This is the rear wall of a jewelry box lid's wooden core. Dimensions run from the middle of its outer face and from the rim, the edge that meets the base.

- The core is 238.6 mm long and 33.8 mm high.
- Each side wall has a recess for this wall's end: 11 mm wide from the outer face, ending 115.3 mm from the middle. The side walls' inner faces are at 107.3 mm.
- The top panel is 6 mm thick, flush with the edge away from the rim, its edge 4.3 mm in.
- Two hinge leaves lie from 84.5 to 117 mm, sunk 2.5 mm into the rim and reaching 6.8 mm in. From 109.5 mm outwards each has a leg that runs on through this wall and along the side wall, to 42.3 mm in. Their 2 mm screws in this wall are at 91.8 and 107.3 mm, 4.3 mm in; two more hold each leg to the side wall.
- A 2 mm stay at 113.3 mm enters the rim by 20 mm, never nearer than 4.5 mm to the outer face.
- Suede 0.6 mm thick is glued over the rim and down the inner face, and folds round the edge between them.

Each hinge passes up to 3.1 N·m into the lid's corner.

Hinge screws go into the edge of this wall close to its ends, so it is plywood, 12 mm thick, which resists splitting there better than fibreboard.

The wall is 230.6 mm long. Its ends are thinned to tongues 11 mm thick and 8.6 mm long, which fill the side walls' recesses. The shoulders stand 0.6 mm clear, so the tongues seat first. They are gauged from the outer face, whatever the plywood's true thickness.

Each hinge has a recess 2.5 mm deep with 0.2 mm of play. The stay's pocket is 22 mm deep and cuts the last 4 mm of the tongue; the side wall closes it. It leaves 3.3 mm of wood towards the back and 5.8 mm above the pocket, under the top panel.

The pilots are 1.4 mm wide and 16.5 mm deep. A rebate 6 mm high takes the top panel behind a 4 mm lip. The pilots are drilled, and all else is sawn and routed.

The part in CadQuery (millimetres):

```python
"""Lid back, drawn rim up: upside down from how it stands in the shut box."""

import cadquery as cq

LENGTH = 241
DEPTH = 199
BASE_HEIGHT = 66
HEIGHT, GAP = 102, 0.4  # shut, and between the shut rims
HIDE, SUEDE, WALL = 1.2, 0.6, 12
PANEL, LIP = 6, 4  # floor and top, and the lip that a rebate leaves
TONGUE = 11  # the ends of front and back, gauged from the outer face whatever the plywood's thickness
FOLD = 1  # round on the wood, under the suede
PLAY, SAWN_PLAY = 0.2, 0.6  # round routed and round sawn pieces
CORE_L, CORE_D = LENGTH - 2 * HIDE, DEPTH - 2 * HIDE
LID_WALL = HEIGHT - BASE_HEIGHT - GAP - SUEDE - HIDE
LEG_W, SIDE_LEG, REAR_LEG, REAR_W, REAR_ROUND, INSIDE_R = 7.5, 44, 32.5, 8.5, 5.5, 1.6
LEAF, LEAF_GAP = 3.2, 0.2  # a leaf's thickness, and the gap between the shut leaves
LEAF_SCREWS = [(-6, 6), (-21.5, 6)]  # those in the back, from the hinge inwards
SET_BACK = 0.5
LEAF_BACK = LEAF + LEAF_GAP / 2
HINGE_X, HINGE_Y, HINGE_Z = (CORE_L - WALL) / 2, DEPTH / 2 + SET_BACK, SUEDE + GAP / 2
RECESS = LEAF_BACK - HINGE_Z
POCKET_W, POCKET_IN, POCKET_OUT = WALL - 2 * LIP, 5, 24.5
LID_POCKET = 22  # the shut stay lies well clear of its floor
PILOT = 1.4
PILOT_L = 16.5

length = CORE_L - 2 * LIP
rebate = WALL - LIP + SAWN_PLAY
hinge = (HINGE_X, CORE_D / 2 - HINGE_Y, 0)  # y = 0 is the wall's outer face, z = 0 its rim


def leaf_recess():
    """The L of a leaf with play all round; its side leg runs out through the wall."""
    outer, inner = LEG_W / 2 + PLAY, -LEG_W / 2 - PLAY
    end, front = LEG_W / 2 - REAR_LEG - PLAY, REAR_W + PLAY
    rear_round, inside_r = REAR_ROUND + PLAY, INSIDE_R - PLAY
    return (
        cq.Workplane("XY", origin=hinge)
        .moveTo(outer, -PLAY)
        .lineTo(end, -PLAY)
        .lineTo(end, front - rear_round)
        .tangentArcPoint((rear_round, rear_round))
        .lineTo(inner - inside_r, front)
        .tangentArcPoint((inside_r, inside_r))
        .lineTo(inner, SIDE_LEG)
        .lineTo(outer, SIDE_LEG)
        .close()
        .extrude(-RECESS)
    )


def stay_pocket():
    """A pocket with one round corner, open at the wall's end and inner face."""
    r = POCKET_W / 2
    return (
        cq.Workplane("XY", origin=hinge)
        .moveTo(POCKET_W, POCKET_IN)
        .lineTo(0, POCKET_IN)
        .tangentArcPoint((-r, r))
        .lineTo(-r, POCKET_OUT)
        .lineTo(POCKET_W, POCKET_OUT)
        .close()
        .extrude(-LID_POCKET)
    )


# Plywood, rebated for the panel; the side walls take the tongues of front and back
bottom = cq.Workplane("XY", origin=(0, 0, -LID_WALL))
part = (
    bottom.box(length, WALL, LID_WALL, centered=(True, False, False))
    .edges("|X and >Y and >Z")
    .fillet(FOLD)
)
panel_rebate = bottom.center(0, LIP).box(length, WALL, PANEL, centered=(True, False, False))
end_rebates = bottom.pushPoints([(-length / 2, TONGUE), (length / 2, TONGUE)]).box(
    2 * rebate, WALL, LID_WALL, centered=(True, False, False)
)
part = part.cut(panel_rebate).cut(end_rebates)

for seat in (leaf_recess(), stay_pocket()):
    part = part.cut(seat).cut(seat.mirror("YZ"))

pilots = [(hand * (HINGE_X + x), hinge[1] + y) for hand in (1, -1) for x, y in LEAF_SCREWS]
part = part.cut(cq.Workplane("XY").pushPoints(pilots).circle(PILOT / 2).extrude(-PILOT_L))

result = part
```
